A robot's face shows one even blue line, lit by three LEDs hidden in the head. This part brings their light to the dark visor. Positions are from the neck axis. The visor has a slot 31.4 mm wide and 1.8 mm high; its curved outer face lies about 25 mm forward at the middle and about 11 mm forward at the slot's ends. The LEDs hang from a board just above, each smaller than 3.2 x 2 mm: one 16.5 mm forward in the middle, two 15 mm forward and 5 mm to each side. Two posts below, 8.5 mm forward and 8 mm to each side, take 1.7 mm screws that come down through the board. The board's socket, 4.2 mm wide, also hangs down in the middle, with its front 3.7 mm forward. There is no load but the screws. Yearly need: 20,000.

The line has to be bright along a curve, so I use a flat plate of blue-tinted acrylic that carries the light inside it to its front edge. It is 1.7 mm thick and 31.2 mm wide, which fits the slot with 0.1 mm to spare. The front edge follows the head's curve and ends just inside the visor's face at the middle.

Each LED stands in a hole of 3.4 x 2.2 mm through the plate, so its light enters from the side. The middle one has about 7 mm of acrylic in front of it in which to spread. At a smooth front edge, though, nothing scatters the light: clear acrylic shows the three LEDs as bright spots, not as one even line. So the mould gives that edge at least 1 degree of draft, which lets it come out unscratched, and a fine matt texture. That removes the spots, but not the dim ends: the middle of the line has one LED 8.5 mm away and two at 11 mm, while each end has one at 11 mm and little from the others. So the middle LED must also run weaker than the other two; how much weaker, and whether the line is then even to its ends, a trial plate with a sanded front edge must show before the mould is cut. Two 1.9 mm holes let the board's screws clamp the plate on the posts, so it needs no fixing of its own. It is moulded, and gated at the rear edge, where the mark doesn't disturb the line.

The part in build123d (millimetres):

```python
"""Light guide. The LEDs stand in its holes; their light leaves by its front edge, which shows through the visor.
The z axis is the neck axis, -y is forward, and the plate's underside lies at z = 31."""

import math
from build123d import *

SMALL_CLEAR = 1.9
HEAD_WALL = 1.3
BROW = 36.5
JAW_ROWS = [(15, 13.8, -19.5, 12.5), (18.5, 16, -21.8, 17), (24, 18.2, -24, 20.2), (30, 19.6, -26.2, 21.7), (BROW, 20.4, -28.4, 22.2)]
HEAD_PLAN = [(0.3, 0.017), (0.57, 0.08), (0.79, 0.24), (0.93, 0.44), (1, 0.65), (0.93, 0.83), (0.68, 0.95), (0.33, 0.992)]  # shares of half width and length
STRIP_Z, STRIP_T, STRIP_HALF = 31, 1.7, 15.6
EDGE_DRAFT = 1.2  # degrees at the middle of the front edge; about 1.1 at its ends
LIGHT_SCREWS, LEDS = [(-8, -8.5), (8, -8.5)], [(-5, -15), (0, -16.5), (5, -15)]


def polygon(corners):
    """A sketch through corners (x, y) or (x, y, radius)."""
    points = [corner[:2] for corner in corners]
    clockwise = sum(a[0] * b[1] - a[1] * b[0] for a, b in zip(points, points[1:] + points[:1])) < 0
    with BuildSketch() as sketch:
        Polygon(*(points[::-1] if clockwise else points), align=None)
        for x, y, radius in (corner for corner in corners if len(corner) > 2):
            fillet(sketch.vertices().sort_by_distance((x, y, 0))[0], radius)
    return sketch.sketch


def rectangle(x0, x1, y0, y1, radius=0):
    return polygon([(x, y, radius) if radius else (x, y) for x, y in ((x0, y0), (x1, y0), (x1, y1), (x0, y1))])


def circles(d, places=((0, 0),)):
    with BuildSketch() as sketch:
        with Locations(*places):
            Circle(d / 2)
    return sketch.sketch


def closed_spline(points, z, rise=0):
    """A smooth closed section in four arcs."""
    count, points = len(points), [Vector(x, y, z + rise * x) for x, y in points]
    curve = Edge.make_spline(points, periodic=True, parameters=list(range(count + 1))).geom_adaptor()
    joints = [round(count * k / 4) for k in range(5)]
    arcs = [Edge.make_spline([points[k % count] for k in range(a, b + 1)], [Vector(curve.DN(k, 1)) for k in (a, b)], parameters=list(range(b - a + 1)), scale=False) for a, b in zip(joints, joints[1:])]
    return Face(Wire(arcs))


def boss(sketch, start, end, taper=0, on=Plane.XY, mode=Mode.ADD):
    """Extrudes a sketch between two heights over a plane; with a taper it narrows from start to end."""
    if not taper:
        extrude(on.offset(start) * sketch, end - start, dir=on.z_dir, mode=mode)
        return
    base = Plane(on.offset(start).origin, on.x_dir, on.z_dir * math.copysign(1, end - start))
    prisms = [Solid.extrude(face, on.z_dir * (end - start)) for face in (on.offset(start) * sketch).faces()]
    add([prism.draft([face for face in prism.faces() if abs(face.normal_at().dot(on.z_dir)) < 0.5], base, taper) for prism in prisms], mode=mode)


def pocket(sketch, start, end, taper=0, on=Plane.XY):
    boss(sketch, start, end, taper, on, Mode.SUBTRACT)


def head_section(row, inset=0):
    z, half, front, back = row
    half, front, back = half - inset, front + inset, back - inset
    side = [(half * x, front + (back - front) * y) for x, y in HEAD_PLAN]
    return closed_spline([(0, back), *[(-x, y) for x, y in side[::-1]], (0, front), *side], z)


row, inset = JAW_ROWS[3][1:], HEAD_WALL - 0.1
with BuildPart() as guide:
    # The front edge has a fine matt texture from the mould; for its draft it is set back a little at the underside
    loft([head_section((STRIP_Z, *row), inset + STRIP_T * math.tan(math.radians(EDGE_DRAFT))), head_section((STRIP_Z + STRIP_T, *row), inset)], ruled=True)
    boss(rectangle(-STRIP_HALF, STRIP_HALF, -40, -5), STRIP_Z, STRIP_Z + STRIP_T, mode=Mode.INTERSECT)
    for x, y in LEDS:
        pocket(rectangle(x - 1.7, x + 1.7, y - 1.1, y + 1.1, 0.4), STRIP_Z, STRIP_Z + STRIP_T)
    pocket(circles(SMALL_CLEAR, LIGHT_SCREWS), STRIP_Z, STRIP_Z + STRIP_T)

result = guide.part
```
